Top bar of a flat linkage, one off. Origin: joint B, on the bar's upper face; x runs to joint C at 220.

At B a bearing housing sits underneath, with a 26 mm spigot 7 mm long and a 42 mm flange 15 mm thick. Below it hangs a brake with four M3 threads, 5 mm deep, on a 25 mm square. Screws from above must hold brake and housing together. The pin in the housing has an end screw with an 11.8 mm flange, tightened from above through the bar.

At C a steel pin, 10.04 mm in diameter and 10 mm long, comes from below and stays in the bar. On top rides a circuit board with M3 screws at x = 27 and 91, y = ±20. The bar also carries 0.25 kg about 147 mm from B. A person leaning on it bends it with 19 N m.

Everything at B shares one axis, so the seat is a 26 mm bore in the underside that takes the housing's spigot. It is 7.5 mm deep, so the flange and not the spigot's end comes to rest. A 14 mm window goes on through the remaining 2.5 mm and passes the end screw with its flange.

The brake screws are counterbored 4 mm from above. A 25 mm M3 then crosses 6 mm of bar and 15 of housing, and enters the brake by 4 of its 5 mm.

I use 50 x 10 flat in 6061, 270 mm long, with the bores milled. The weakest section is across the seat, where 24 x 10 mm stay whole: 19,000 / 400 = 48 MPa. At C a 10 mm H7 bore, chamfered at both faces, grips the pressed pin. Four M3 threads through the bar take the board. Beyond the board the top is left plain, and the payload has to be clamped there.

CAD program (FreeCAD, mm):

```python
"""Link BC."""

import FreeCAD as App
import Part
from FreeCAD import Vector

LENGTH_BC = 220
BAR_W, BAR_T, BAR_END = 50, 10, 25  # flat bar, and how far it reaches past a pin
LEAD = 0.5  # lead-in chamfer
SMALL_LEAD = 0.3
CLEAR = {3: 3.4, 4: 4.5, 5: 5.5, 6: 6.6}
SMALL_HEAD_BORE, SMALL_CAP_SEAT = 6, 4  # counterbore for M3 cap heads: diameter and depth
JOINT_WINDOW, BRAKE_SCREW_PITCH, PIN_HEAD = 14, 25, 10
HOUSING_SPIGOT = 26
HOUSING_SPIGOT_L = 7
MODULE_X = 22
BOARD_L = 74
BOARD_W = 50
BOARD_INSET = 5
UP = Vector(0, 0, 1)
DOWN = Vector(0, 0, -1)


def corners(pitch_x, pitch_y, centre=(0, 0)):
    return [(centre[0] + i * pitch_x / 2, centre[1] + j * pitch_y / 2) for i, j in ((-1, -1), (-1, 1), (1, 1), (1, -1))]


BRAKE_SCREWS = corners(BRAKE_SCREW_PITCH, BRAKE_SCREW_PITCH)
BOARD_SCREWS = corners(BOARD_L - 2 * BOARD_INSET, BOARD_W - 2 * BOARD_INSET, (MODULE_X + BOARD_L / 2, 0))


def lead_in(mouth, direction, diameter, lead):
    return Part.makeCone(diameter / 2 + lead, diameter / 2, lead, mouth, direction)


def bore(mouth, direction, diameter, depth, lead=LEAD):
    """A hole from its mouth along the direction, with a lead-in at its mouth."""
    tools = [Part.makeCylinder(diameter / 2, depth, mouth, direction)]
    if lead:
        tools.append(lead_in(mouth, direction, diameter, lead))
    return tools


def tapped(mouth, size, depth):
    """A thread at its major diameter."""
    return bore(mouth, DOWN, size, depth, SMALL_LEAD)


def bar(length):
    return Part.makeBox(length + 2 * BAR_END, BAR_W, BAR_T, Vector(-BAR_END, -BAR_W / 2, -BAR_T))


def pin_bore(x, diameter):
    tools = bore(Vector(x, 0, 0), DOWN, diameter, BAR_T, SMALL_LEAD)
    tools.append(lead_in(Vector(x, 0, -BAR_T), UP, diameter, SMALL_LEAD))
    return tools


def module_seat():
    """The seat of a bearing housing, the sunk holes for its brake's screws in the other face, and the threads for its board."""
    underside = Vector(0, 0, -BAR_T)
    tools = bore(underside, UP, HOUSING_SPIGOT, HOUSING_SPIGOT_L + LEAD)
    tools += bore(underside, UP, JOINT_WINDOW, BAR_T, 0)
    for x, y in BRAKE_SCREWS:
        tools += bore(Vector(x, y, 0), DOWN, CLEAR[3], BAR_T, 0)
        tools += bore(Vector(x, y, 0), DOWN, SMALL_HEAD_BORE, SMALL_CAP_SEAT, 0)
    for x, y in BOARD_SCREWS:
        tools += tapped(Vector(x, y, 0), 3, BAR_T)
    return tools


link = bar(LENGTH_BC)
for tool in module_seat() + pin_bore(LENGTH_BC, PIN_HEAD):
    link = link.cut(tool)

result = link.removeSplitter()
Part.show(result)
```
